A tube rack needs an upper level that keeps 25 tubes of 50 ml upright and can be taken off for washing. Datum: plate centre, z = 0 at the shoulders of the four posts it rests on.

- Posts at (−90, ±33) and (90, ±66), 9 mm across at the shoulder. Above it: spigot 7.36 mm, tapering 1° a side for 8.6 mm; neck 6 mm; sprung barbs 7 mm across, crest at z = 10.75; tip end at 13.6.
- Tube axes: rows at y = 0, ±33, ±66, five at 36.6 pitch. Rows 0 and ±66 start at x = −82.35, rows ±33 at −64.05.
- Tubes up to 29.3 mm pass freely; openings 30.2 to 31 mm.
- Each post joint holds 20 N but releases before 28 N, pushed by a thumb.
- Takes 100 N over a post, and lifting of the full rack, 17 N.
- Footprint within 230 × 190 mm.
- 121 °C steam, ethanol, bleach.
- Yearly need: 50,000.

The 25 openings are 30.5 mm, which leaves webs of 6.1 mm between neighbours in a row. Their upper edges are rounded by 0.8 mm to lead the tubes in. At this volume the plate is injection moulded, in PP for the steam and cleaning liquids, with 1° of draft in the holes.

The wall is only 2.2 mm, so the sockets get their length from 10 mm collars underneath, which guide the whole spigot. The collar ends rest on the post shoulders and take the 100 N press.

Above the 6.1 mm throat, a 45° countersink opens to 7 mm at z = 10.6. The barbs spring out just beyond it, and its slope lets them slip back under a firm push. Release is estimated at 23 N and has to be tested. An 8 mm recess gives the barbs room, while the tip stands 1.4 mm above the face for the thumb.

A frame rib, 1.5 × 3.5 mm, stiffens the edge for lifting.

The model, in CadQuery:

```python
"""Top plate. Underside at z = 0, which is 10 mm above the brief's datum: the collars end on the post shoulders at z = -10."""

from math import radians, tan
import cadquery as cq

LENGTH, WIDTH, CORNER_R = 205, 172, 5
WALL = 2.2
EDGE_R = 0.8
ROOT_R = 0.5
DRAFT = 1
ROWS, PER_ROW, PITCH, ROW_PITCH = 5, 5, 36.6, 33
POST_X = 90
TUBE_HOLE_D = 30.5  # tube 50 hole: 30.2 to 31, pitch 36 up
RIM_INSET, RIM_H = 0.4, 0.8
RIM_W = 1.2
FRAME_INSET, FRAME_T, FRAME_H = 3, 1.5, 3.5  # a rib behind the rim, for lifting the rack by this plate
RECESS_D, RECESS_DEPTH = 8, 1.6
COLLAR_D = 10
TOP_COLLAR_H = 10
COLLAR_DRAFT = 0.6
BORE_D, BORE_LEAD = 7.4, 0.2  # at the mouth
THROAT_D = 6.1
THROAT_L, THROAT_LEAD = 1.4, 0.3  # the step into it is steep, so that a plate put on upside down is held too
TOP_CATCH = 45  # the posts' barbs catch in a countersink, so that a firm push frees them
BARB_D = 7
SLOPE = tan(radians(DRAFT))
SOCKET_L = TOP_COLLAR_H + WALL - RECESS_DEPTH  # from a collar's end to the ledge behind the throat
BORE_L = SOCKET_L - THROAT_L - THROAT_LEAD
BARB_TRAVEL = (BARB_D - THROAT_D) / 2  # from latched to the throat
CATCH_DEPTH = BARB_TRAVEL / tan(radians(TOP_CATCH))  # of the countersink


def place(row, n):
    """Tube place n of a row, counted from the front left; every second row is set over by half a pitch."""
    return (n + row % 2 / 2 - PER_ROW / 2 + 0.25) * PITCH, (row - (ROWS - 1) / 2) * ROW_PITCH


PLACES = [place(row, n) for row in range(ROWS) for n in range(PER_ROW)]
POSTS = [(-POST_X, -ROW_PITCH), (-POST_X, ROW_PITCH), (POST_X, -2 * ROW_PITCH), (POST_X, 2 * ROW_PITCH)]


def downward(z, at=(0, 0)):
    return cq.Plane(origin=(*at, z), xDir=(1, 0, 0), normal=(0, 0, -1))


def outline(inset, corner_r):
    return cq.Sketch().rect(LENGTH - 2 * inset, WIDTH - 2 * inset).vertices().fillet(corner_r)


def socket_bore(length, sink=0):
    """From its mouth at z = 0 down through the throat, which ends in a countersink so deep or at a square ledge."""
    mouth, throat = BORE_D / 2, THROAT_D / 2
    countersink = [(throat + sink * tan(radians(TOP_CATCH)), -length)] if sink else []
    return (
        cq.Workplane("XZ")
        .polyline([(0, 0), (0, -length), *countersink, (throat, sink - length), (throat + THROAT_L * SLOPE, THROAT_L - SOCKET_L),
                   (mouth - BORE_L * SLOPE, -BORE_L), (mouth - BORE_LEAD * SLOPE, -BORE_LEAD), (mouth + BORE_LEAD, 0)])
        .close()
        .revolve(360, (0, 0, 0), (0, 1, 0))
    )


bore = socket_bore(SOCKET_L, CATCH_DEPTH)
plate = cq.Workplane(downward(WALL)).placeSketch(outline(0, CORNER_R)).extrude(WALL, taper=DRAFT)

for inset, thick, high in ((RIM_INSET, RIM_W, RIM_H), (FRAME_INSET, FRAME_T, FRAME_H)):  # rim and frame rib
    corner_r = CORNER_R - RIM_INSET
    step = thick - high * SLOPE  # the inside is widest at the rib's end
    rib = cq.Workplane(downward(0)).placeSketch(outline(inset, corner_r)).extrude(high, taper=DRAFT)
    inside = (
        cq.Workplane("XY", origin=(0, 0, -high))
        .placeSketch(outline(inset + step, corner_r - step))
        .extrude(high, taper=DRAFT)
    )
    plate = plate.union(rib.cut(inside))

for at in POSTS:  # collars
    plate = plate.union(cq.Workplane(downward(0, at)).circle(COLLAR_D / 2).extrude(TOP_COLLAR_H, taper=COLLAR_DRAFT))

# all roots inside the rim
rim_x, rim_y = (size / 2 - RIM_INSET - RIM_W / 2 for size in (LENGTH, WIDTH))
plate = plate.edges(
    cq.selectors.BoxSelector((-rim_x, -rim_y, -0.1), (rim_x, rim_y, 0.1), boundingbox=True)
).fillet(ROOT_R)

# tube holes
plate = plate.cut(
    cq.Workplane("XY", origin=(0, 0, -FRAME_H))
    .pushPoints(PLACES)
    .circle(TUBE_HOLE_D / 2 + FRAME_H * SLOPE)
    .extrude(FRAME_H + WALL, taper=DRAFT)
)
plate = plate.faces(">Z").edges().fillet(EDGE_R)

for at in POSTS:
    plate = plate.cut(bore.val().moved(cq.Location(downward(-TOP_COLLAR_H, at))))
    # recesses for the posts' heads
    plate = plate.cut(cq.Workplane(downward(WALL, at)).circle(RECESS_D / 2).extrude(RECESS_DEPTH, taper=DRAFT))

result = plate
```
